Please design the fixed lid of a floor-standing control cabinet, 1,150 x 456 mm with 60 mm corner radii. Its upper side must be smooth enough to wipe.

From the cabinet's centre, x lengthwise, these come up through it:
- a 300 mm square plate with 24 mm corner chamfers, at (−129, 0)
- a 45 x 90 mm post at (544.5, 0)
- an air valve, 136 x 44 mm, at (−93, −180)
- a cable bundle, 24 x 72 mm, at (−337, 0)

A separate 450 x 350 mm hatch with 50 mm corners lies flush in it at (275, 25). M5 threads wait below at (−485, ±67.5), (33, ±67.5), (−460, ±213), (0, ±213), (460, ±213) and (±560, ±130). There is mains voltage in the cabinet, so an earth strap with an M6 ring terminal waits below too, at (−485, 150). It carries its own weight and whatever people put down on it. Carton dust, no water. 120 a year.

This is a flat sheet with openings, so it is laser cut from DC01 and powder coated, with no bends. Before coating, an M6 stud for the earth strap is welded to its underside and masked, as screws through a coated sheet are no sure earth. The stud is a piece of its own, and isn't in the program below. The threads below hold it at fourteen points, so it needs no stiffening folds.

The thickness comes from the screws. To keep the top smooth they are countersunk, and an M5 head needs a cone 2.85 mm deep. A 3.04 mm sheet just holds it, while in 2 mm the cone would break through.

The openings for plate, post and hatch leave 1.5 mm a side. The air valve gets 156 x 58 mm, which leaves 5 mm or more round it. Between the square plate and the hatch only a 26 mm strip remains, and the two screws at x = 33 hold it down. The cables get 30 x 80 mm. A rubber strip, pushed on along the edge, keeps them off the cut steel and takes 1.5 mm a side, which leaves them 1.5 mm or more.

Nothing else comes up through the lid, so it has no other openings. They would let carton dust and dropped screws into the cabinet, and even a 12 mm slot in the 26 mm strip would cut it down to 14 mm of steel.

The part in CadQuery (millimetres):

```python
"""Top cover. The cabinet's centre lies at x = 85, y = 0, and the lid's underside at z = 0."""

import cadquery as cq

CLEAR = 5.5  # M5
SUNK = 11.2  # ISO 10642: head
J1_X = -44
CABINET_X, CABINET, CORNER_R = 85, (1150, 456), 60
TOP_T = 3.04
ARM_PLATE = 300
ARM_PLATE_CORNER = 24
PROFILE = 45
RAIL_L = 1134
RAIL_Y = 1.5 * PROFILE
POST_X = [CABINET_X + side * (RAIL_L - PROFILE) / 2 for side in (-1, 1)]
LIP_SCREW = 15
SIDE_SCREWS = (-460, 0, 460)
END_SCREWS = (-130, 130)
HATCH = (450, 350)
HATCH_AT = (360, 25)
HATCH_ROUND = 50
TOP_SCREWS = (-400, 118)
CABLE_SLOT = ((J1_X - 208, 0), (30, 80))
TOP_OPENINGS = [((J1_X + 32, -178), (156, 58)), CABLE_SLOT]  # air valve, cables


def block(w, h, at, r):
    return (
        cq.Workplane("XY", origin=(*at, 0))
        .rect(w, h)
        .extrude(TOP_T)
        .edges("|Z")
        .fillet(r)
    )


SIDE_FIXINGS = [(CABINET_X + x, side * (CABINET[1] / 2 - LIP_SCREW)) for x in SIDE_SCREWS for side in (-1, 1)]
END_FIXINGS = [(CABINET_X + side * (CABINET[0] / 2 - LIP_SCREW), y) for y in END_SCREWS for side in (-1, 1)]


def on_rails(xs):
    return [(x, side * RAIL_Y) for x in xs for side in (-1, 1)]


cover = (
    block(*CABINET, (CABINET_X, 0), CORNER_R)
    .cut(block(HATCH[0] + 3, HATCH[1] + 3, HATCH_AT, HATCH_ROUND + 1.5))
    .cut(block(ARM_PLATE + 3, ARM_PLATE + 3, (J1_X, 0), ARM_PLATE_CORNER))
)
for at, size in [*TOP_OPENINGS, ((POST_X[1], 0), (PROFILE + 3, 2 * PROFILE + 3))]:
    cover = cover.cut(block(*size, at, 3))

cover = (
    cover.faces(">Z")
    .workplane(origin=(0, 0, TOP_T))
    .pushPoints(on_rails(TOP_SCREWS) + SIDE_FIXINGS + END_FIXINGS)
    .cskHole(CLEAR, SUNK, 90)
)

result = cover
```
